A toy robot's right arm ends in a make-believe drill. It has no motor and does no work, but it must look like a drill and be safe to fall on or poke with.

Datum: drill axis, on the outer face of the wrist; forward is positive.
- The wrist's face is 19.2 mm wide and 24 mm high.
- Its wall is 1.5 mm thick with a round hole of 13.15 mm. The wrist splits along the axis into two halves, which close round the drill.
- Behind the wall there is a free space 16.2 mm wide, 21 mm high and at least 5 mm deep.
- The drill may reach 35 mm forward.

The 440 g robot may land on its tip from 900 mm, which is 3.9 J. EN 71-1 allows no sharp points. Yearly quantity: 100,000.

Because the wrist closes round it, the drill can hold itself. A 13 mm neck sits in the hole, and a 15 mm flange behind the wall stops it from being pulled out. No screw or glue is needed.

In front, an 18 mm base rests against the wrist's face, so a blow on the tip goes into the wall and not into the flange. The cone is 27 mm long and ends in a tip of 2 mm radius, which is blunt.

It is moulded in ABS between two halves that part along the axis. Ten ring grooves and two slanted, straight flutes suggest a twist; a true helix would not release from the halves. A tapered core from the back hollows it to 22 mm from the base. That avoids a solid cone, which would cool slowly and sink, and leaves the last 5 mm solid where it lands. The drop test decides whether that is enough.

The model, in CadQuery:

```python
"""Drill. Along z, with its base on the cuff at z = 0."""

import math
import cadquery as cq

THIN = 1.5
DRILL_R, DRILL_L, DRILL_TIP_R, DRILL_RINGS, DRILL_NECK_R, DRILL_NECK_L = 9, 27, 2, 10, 6.5, 3.2


def tan(angle):
    return math.tan(math.radians(angle))


def rod(d, start, way, length, draft):
    """A round bar of diameter d at its start, which widens along its way by the draft."""
    return cq.Solid.makeCone(d / 2, d / 2 + length * tan(draft), length, start, way)


def drill_bore():
    return (
        cq.Workplane("XZ")
        .polyline([
            (0, -DRILL_NECK_L),
            (DRILL_NECK_R - 1.2, -DRILL_NECK_L),
            (DRILL_NECK_R - 1.35, 6),
            (0.7, DRILL_L - 5),
            (0, DRILL_L - 5),
        ])
        .close()
        .revolve(360, (0, 0), (0, 1))
    )


def radius(z):
    return DRILL_R - (DRILL_R - DRILL_TIP_R) * (z / (DRILL_L - DRILL_TIP_R)) ** 1.15


pitch = (DRILL_L - DRILL_TIP_R - 2.5) / DRILL_RINGS
rings = []
for k in range(DRILL_RINGS):
    z = 1.5 + k * pitch
    rings += [(radius(z), z), (radius(z) - 0.7, z + 0.2), (radius(z) - 0.8, z + 0.6), (radius(z + 0.9), z + 0.9)]

drill = (
    cq.Workplane("XZ")
    .polyline([
        (0, -DRILL_NECK_L),
        (DRILL_NECK_R, -DRILL_NECK_L),
        (DRILL_NECK_R + 1, 0.05 - DRILL_NECK_L),
        (DRILL_NECK_R + 1, -THIN - 0.25),
        (DRILL_NECK_R, -THIN - 0.15),
        (DRILL_NECK_R, 0),
        (DRILL_R, 0.1),
        (DRILL_R, 1.2),
        *rings,
        (DRILL_TIP_R, DRILL_L - DRILL_TIP_R),
    ])
    .threePointArc(
        (DRILL_TIP_R / 2, DRILL_L - DRILL_TIP_R + DRILL_TIP_R * math.sqrt(3) / 2),
        (0, DRILL_L),
    )
    .close()
    .revolve(360, (0, 0), (0, 1))
)

for way in (1, -1):  # slanted flutes, straight so that the mould halves lift off
    start = cq.Vector(way * (DRILL_R + 0.4), way * 2.5, -0.5)
    end = cq.Vector(way * (DRILL_TIP_R + 1.3), -way * 0.8, DRILL_L - 4)
    drill = drill.cut(cq.Workplane(obj=rod(3.6, start, end - start, (end - start).Length, -2.2)))

result = drill.cut(drill_bore())
```
